- Turns a humanoid's right leg about the upright yaw axis and links it to the hip. Five a year.
- Datum: yaw axis; x toward the robot's outer side, y backward, z = 0 midway between the two bearings.
- Below: servo horn facing down at z = -20.8, M2 threads on a 12 mm circle, centre screw M2.5.
- Above: a 4 mm pivot sleeve; its plain bush (housing 5.5) sits in the yoke, whose inner face is at z = 20.8.
- Between them: the yaw servo in its holder. The holder's plate, z -4.3 to -2.3, has its outer edge at x = 9.3, back to y = 25. Yaw ±35°.
- Underneath hangs the thigh servo's holder, on three M2 screws from below at (x, y) = (-13, -2), (-13, 13) and (-2, 13). On each screw a 3 mm spacer and then a 1 mm cover lie between yoke and holder; the horn screws' heads, up to 2.2 mm high, have their room beside the spacers.
- On one foot the joint carries 0.63 N m about the fore-and-aft axis.

With a servo between two bearings, the link has to be a C open toward the body. It is folded from 2 mm 5052-H32 with two bends; the lower arm is tapped for the three M2 screws, so thinner sheet would give them too little thread.

The bearings are 41.6 mm apart, so 0.63 N m becomes 15 N at each. The upright is 18 mm wide: 630 N mm on 18 x 2² / 6 = 12 mm³ is 53 MPa at the lower bend, a third of yield.

The upright's inner face stands 18.2 mm from the axis. At 35° its rear edge would pass the servo holder's plate by only 0.4 mm, so a shallow round notch, 2.5 mm deep, is cut at that height. The gap becomes 1.8 mm.

The upper arm ends round about its 5.5 mm bush hole. The lower one is larger, reaching inward and back to surround the screws, with 2.2 mm holes for the horn.

The part in FreeCAD (millimetres):

```python
"""Right hip yoke.

Drawn as the left one, with x outward, and mirrored at the end: in the result x runs toward the body, y backward and z up."""

import math
import FreeCAD as App
import Part
from FreeCAD import Vector

B = 2  # frames, clamps and all that is tapped: one diameter of M2 thread, tightened to 0.15 N m
T = 1.2  # limb shells and light brackets
BEND_B = 2 * B
TAPPED = 2.0
HORN_HOLE = 2.2
CENTRE_PLAY = 0.2  # round a horn's centre screw
SPLINE_SCREW = 2.5
HORN_H = 5
HORN_PCD = 12
LEG_FACE = 9.5 + 2 + HORN_H  # ears to the horn's face
BUSH_D = 5.5
LEG_W = 44
HALF = LEG_W / 2
HORN_X = HALF - T  # a fork's inner faces
EAR_X = HORN_X - LEG_FACE
YOKE_OUT, YOKE_D = 20.2, 18
YOKE_NOTCH, YOKE_NOTCH_R = 2.5, 8  # in the yoke's rear edge, where the yaw clamp's ear plate passes
HIP_SCREWS = [(-13, -2), (-13, 13), (-2, 13)]
COVER_X = (-16.5, 2)


def outline(corners):
    """A polygon of corners (x, y, z), or (x, y, z, radius) where they are rounded."""
    points, edges, bends = [Vector(*c[:3]) for c in corners], [], []
    for k, (p, corner) in enumerate(zip(points, corners)):
        radius = corner[3] if len(corner) > 3 else 0
        a = (points[k - 1] - p).normalize()
        b = (points[(k + 1) % len(points)] - p).normalize()
        half = a.getAngle(b) / 2
        back = radius / math.tan(half)
        middle = p + (a + b).normalize() * (radius / math.sin(half) - radius)
        bends.append((p + a * back, middle, p + b * back, radius))
    for k, (start, middle, end, radius) in enumerate(bends):
        previous = bends[k - 1][2]
        if (start - previous).Length > 1e-6:
            edges.append(Part.LineSegment(previous, start).toShape())
        if radius:
            edges.append(Part.Arc(start, middle, end).toShape())
    return Part.Face(Part.Wire(edges))


def holes(points, d, z):
    """Drills for a plate that lies on level z."""
    return [Part.makeCylinder(d / 2, B, Vector(x, y, z)) for x, y in points]


def horn_circle(pcd):
    angles = [math.radians(a) for a in range(45, 360, 90)]
    return [(pcd / 2 * math.cos(a), pcd / 2 * math.sin(a)) for a in angles]


def make_left_hip_yoke():
    half, edge, outer = YOKE_D / 2, YOKE_OUT - BEND_B, HORN_X + B
    inner = YOKE_OUT - B

    web = outline([
        (edge, -half, -outer),
        (YOKE_OUT, -half, -outer, BEND_B),
        (YOKE_OUT, -half, outer, BEND_B),
        (edge, -half, outer),
        (edge, -half, HORN_X),
        (inner, -half, HORN_X, BEND_B - B),
        (inner, -half, -HORN_X, BEND_B - B),
        (edge, -half, -HORN_X),
    ]).extrude(Vector(0, YOKE_D, 0))

    bush_end = Part.Arc(Vector(0, half, HORN_X), Vector(-half, 0, HORN_X), Vector(0, -half, HORN_X)).toShape()
    bush_sides = Part.makePolygon([
        Vector(0, -half, HORN_X),
        Vector(edge, -half, HORN_X),
        Vector(edge, half, HORN_X),
        Vector(0, half, HORN_X),
    ])
    bush_plate = Part.Face(Part.Wire([bush_end] + bush_sides.Edges)).extrude(Vector(0, 0, B))

    horn_plate = outline([
        (edge, -half, -outer),
        (edge, half, -outer),
        (9, half, -outer, 3),
        (2, 16.5, -outer, 3),
        (COVER_X[0], 16.5, -outer, 3),
        (COVER_X[0], -half, -outer, 3),
    ]).extrude(Vector(0, 0, B))

    yoke = web.multiFuse([bush_plate, horn_plate]).removeSplitter()

    drills = holes([(0, 0)], BUSH_D, HORN_X)
    drills += holes([(0, 0)], SPLINE_SCREW + CENTRE_PLAY, -outer)
    drills += holes(horn_circle(HORN_PCD), HORN_HOLE, -outer)
    drills += holes(HIP_SCREWS, TAPPED, -outer)
    notch = Part.makeCylinder(
        YOKE_NOTCH_R, B, Vector(inner, half + YOKE_NOTCH_R - YOKE_NOTCH, B / 2 - EAR_X), Vector(1, 0, 0)
    )
    return yoke.cut(drills + [notch]).removeSplitter()


piece = make_left_hip_yoke()

result = piece.mirror(Vector(0, 0, 0), Vector(1, 0, 0))
Part.show(result)
```
